To measure belt tension in a wheelchair drive unit, an idler is carried on a piece that bends slightly under the belt's push, and foil strain gauges read the bending. Measured along the piece from the idler's M5 screw, a flat frame plate offers 4 mm dowels at −68 and −52 and an M5 thread at −60; the idler's hub seats 9 mm above that plate, its roller's axis lies at −1.5 and its middle 18.5 mm above the plate, and the belt runs from 11 mm above the plate. The belt pushes the roller sideways with up to 110 N, over and over, in dry surroundings, and forty are needed a year.

The signal comes from bending, so one part of the piece must bend and the rest must not. A root 25 × 14 mm stands on the plate. From there a beam 5 mm thick runs to a round end with the idler's M5 thread. The underside is relieved by 1 mm beyond the root, so nothing rubs, and the beam is 8 mm high.

With the gauges 39 mm from the screw, the moment is 110 N × 37.5 mm = 4.1 N m. That gives 4,100 / 33.3 = 124 MPa, or about 590 microstrain, which is a good signal. Near the root it rises to about 142 MPa, and 3.5 mm fillets ease the change of section. Aluminium would strain more, but this stress would tire it, so I mill the piece from pre-hardened 42CrMo4.

The two dowels take the moment, about 400 N each, so the screw only has to clamp and the zero point doesn't creep.

The model, in build123d:

```python
"""Sensing beam. The idler's screw lies along z; only the root stands on the inner plate, at z = 0."""

from build123d import *

DOWN = (Align.CENTER, Align.CENTER, Align.MAX)
CLEAR = {3: 3.4, 4: 4.5, 5: 5.5, 6: 6.6, 8: 8.5}  # clearance holes
SLIP = 0.03  # added to the dowels' holes, so that the root slides on to the dowels
LEAD = 0.5  # lead-in chamfers
BEAM_T, BEAM_H, BEAM_GAP, BEAM_W, BEAM_FILLET = 5, 9, 1, 14, 3.5
BEAM_ROOT = (-73, -48)  # from the idler's screw
BEAM_SCREW = -60
BEAM_DOWELS = (-68, -52)
DOWEL_D = 4


def facing(point, way):
    """A place whose z axis points the given way."""
    return Location(Plane(point, z_dir=way))


def through(points, diameter):
    """Cuts holes along z right through the piece."""
    with Locations(*points):
        Cylinder(diameter / 2, 500, mode=Mode.SUBTRACT)


def lead_in(points, z, diameter, size=LEAD, way=1):
    """Chamfers or countersinks the mouths of holes in the face at z, which looks up (way 1) or down."""
    with Locations(*[facing((x, y, z), (0, 0, way)) for x, y in points]):
        Cone(diameter / 2, diameter / 2 + size, size, align=DOWN, mode=Mode.SUBTRACT)


with BuildPart() as beam:
    with BuildSketch() as plan:
        with Locations((sum(BEAM_ROOT) / 2, 0)):
            RectangleRounded(BEAM_ROOT[1] - BEAM_ROOT[0], BEAM_W, 0.5)
        Rectangle(-BEAM_ROOT[1], BEAM_T, align=(Align.MAX, Align.CENTER))
        Circle(BEAM_W / 2)
        fillet([v for v in plan.vertices() if abs(abs(v.Y) - BEAM_T / 2) < 0.01], BEAM_FILLET)
    extrude(amount=BEAM_H)
    with Locations((BEAM_ROOT[1], 0, 0)):
        Box(100, 2 * BEAM_W, BEAM_GAP, align=(Align.MIN, Align.CENTER, Align.MIN), mode=Mode.SUBTRACT)
    through([(x, 0) for x in BEAM_DOWELS], DOWEL_D + SLIP)
    lead_in([(x, 0) for x in BEAM_DOWELS], 0, DOWEL_D + SLIP, way=-1)
    through([(BEAM_SCREW, 0)], CLEAR[5])
    through([(0, 0)], 5)  # M5

result = beam.part
```
